The power key on the back of a white desk robot needs its cap. Measure inward from the case's rear face. The cap slides in a 7.3 mm bore, which opens by 1 degree a side inward and ends at 4 mm in a collar 10 mm across. The bore's mouth lies 0.6 mm deep, in a fingertip dish that narrows from 11 to 8.2 mm. At 7.6 mm lies a circuit board. On it, central, sits a switch 5.2 mm square: cover at 6.5 mm, plunger top at 6.1 mm, click after 0.25 mm at 2.6 N. A return spring of 4 mm outside diameter stands on the cover, 5.3 mm long as fitted. A rubber pad, 3 mm across and 2 mm thick, about 9 N/mm, goes between cap and plunger, with 0.3 mm of idle stroke. There is room for 12.4 mm diameter behind the collar. A thumb may push with 50 N; the switch should see under 10 N. Dry rooms, 5,000 a year.

The switch must click before the stroke ends and then be spared. So the cap has two ends: a central stem that works the switch through the pad, and a skirt that lands on the board.

The skirt stops 1.2 mm short of the board. Of that, 0.3 mm is idle and 0.25 mm is the switch's travel, so the pad gives 0.65 mm and passes on 6 to 7 N. The rest of the 50 N goes through the skirt's ring, about 33 mm², at 1.3 MPa.

The head is 7 mm across, flush with the case and drafted like the bore, with 0.15 mm of play a side. An 11.4 mm flange bears on the collar and keeps the cap in. Inside, a 4.6 mm bore centres the spring round the 2.4 mm stem, under a 1.2 mm roof.

White ABS matches the case. It is moulded and parted at the skirt's end, where the gate's scar is hidden.

The part in build123d (millimetres):

```python
"""Key cap. A spring holds its flange against the shell's collar; at the other end of its stroke the skirt lands on the board, round the switch.

The z axis is the key's own: the case's rear face lies at z = 54, and inward is toward -z.
"""

import math
from build123d import *

DEPTH = 54
DRAFT = 1
WALL = 2
BACK_Z = DEPTH - WALL
ROOT_R = 0.5
USB_L = 7.5
USB_SUNK = 0.1
PORT_Z = DEPTH - USB_SUNK - USB_L
KEY_D = 7
KEY_FLANGE_D = 11.4
KEY_FLANGE_T = 1
KEY_WALL = 1.2
KEY_STEM_D = 2.4
COLLAR_H = 2
SWITCH_H = 1.5
SWITCH_TRAVEL = 0.25
KEY_GAP = 0.3  # idle stroke: the board's seat, cap and switch may all be off size, and the switch still stays open
KEY_PAD_T = 2
PAD_GIVE = 0.3
OVERTRAVEL = 0.35  # from the click until the cap's skirt lands on the board; the switch then bears about 7 N
KEY_TRAVEL = KEY_GAP + PAD_GIVE + SWITCH_TRAVEL + OVERTRAVEL
KEY_PAD_Z, KEY_SKIRT_Z = PORT_Z + SWITCH_H + KEY_GAP, PORT_Z + KEY_TRAVEL
KEY_ROOF_Z = DEPTH - KEY_WALL
UP = (Align.CENTER, Align.CENTER, Align.MIN)


def tan(degrees):
    return math.tan(math.radians(degrees))


def peg(places, d, tip_z, root_z, draft=DRAFT, mode=Mode.ADD):
    """Drafted round bosses, or cored holes: d across at tip_z, and wider toward root_z."""
    tip, root = d / 2, d / 2 + abs(root_z - tip_z) * tan(draft)
    with Locations(*[(x, y, min(tip_z, root_z)) for x, y in places]):
        Cone(*((tip, root) if tip_z < root_z else (root, tip)), abs(root_z - tip_z), align=UP, mode=mode)


flange_z = BACK_Z - COLLAR_H
with BuildPart() as cap:
    peg([(0, 0)], KEY_D, DEPTH, flange_z)
    fillet(cap.edges().group_by(Axis.Z)[-1], 0.5)
    peg([(0, 0)], KEY_FLANGE_D, flange_z, KEY_SKIRT_Z)
    peg([(0, 0)], KEY_FLANGE_D - 2 * KEY_FLANGE_T, flange_z - KEY_FLANGE_T, KEY_SKIRT_Z, mode=Mode.SUBTRACT)
    peg([(0, 0)], KEY_D - 2 * KEY_WALL, KEY_ROOF_Z, flange_z - KEY_FLANGE_T, mode=Mode.SUBTRACT)
    peg([(0, 0)], KEY_STEM_D, KEY_PAD_Z + KEY_PAD_T, KEY_ROOF_Z)
    fillet(cap.faces().filter_by(Plane.XY).sort_by(Axis.Z)[-2].edges(), ROOT_R - 0.2)

result = cap.part
```
